- A latex band, 19 mm wide, loops round this part inside a round plastic end piece and pulls on it.
- Datum: the middle of the band's slot, which is 19.6 mm wide.
- In each cheek an 8.3 mm hole starts at the slot. From 12.3 mm off the datum it opens into a 90° countersink, 11.2 mm across at 13.8 mm.
- An ISO 10642 M5 screw enters from each side, with its head's top 13.8 mm from the datum. The two heads must keep the part from sliding out.
- Pull: 345 N at most, varying with every bend.
- The latex creeps over the surface and must not be cut.
- The cheeks are PA12.
- Needed yearly: 1,200.

The pin has to slip in from the side, carry 345 N across the slot and stay smooth for latex. I turn it from 6061-T6 bar, 8 mm across for the 8.3 mm holes, and tumble it to take off every edge.

It is tapped M5 right through. Taken as a beam over the 19.6 mm slot, it bends with 345 × 19.6 / 8 = 845 N mm. The drilled section has 42.6 mm³, so the stress is 20 MPa.

At 23.8 mm long, it enters each cheek by 2.1 mm: 173 N / (8 × 2.1 mm) is about 10 MPa on the PA12. Each end has a 7.4 mm countersink at 90°. A screw head that tops out at 13.8 mm is exactly 7.4 mm across at the pin's end, so the heads seat on the pin. Their wider rims can't pass the 8.3 mm holes, and that traps it.

CAD program (build123d, mm):

```python
"""Strand pin. Tapped M5 right through; the heads of its two screws seat on its ends and keep it between the cheeks."""

from build123d import *

M4, M5, M6 = 4, 5, 6
SINK = {M4: 9, M5: 11.2, M6: 13.5}  # ISO 10642 heads
STRAND_PIN_D = 8
STRAND_PIN_LENGTH = 23.8
STRAND_SCREW_AT = 13.8
STRAND_PIN_SINK = SINK[M5] - 2 * STRAND_SCREW_AT + STRAND_PIN_LENGTH

with BuildPart() as pin:
    Cylinder(STRAND_PIN_D / 2, STRAND_PIN_LENGTH)
    with Locations(*[Plane((0, 0, way * STRAND_PIN_LENGTH / 2), z_dir=(0, 0, way)) for way in (-1, 1)]):
        CounterSinkHole(M5 / 2, STRAND_PIN_SINK / 2, STRAND_PIN_LENGTH / 2, 90)

result = pin.part
```
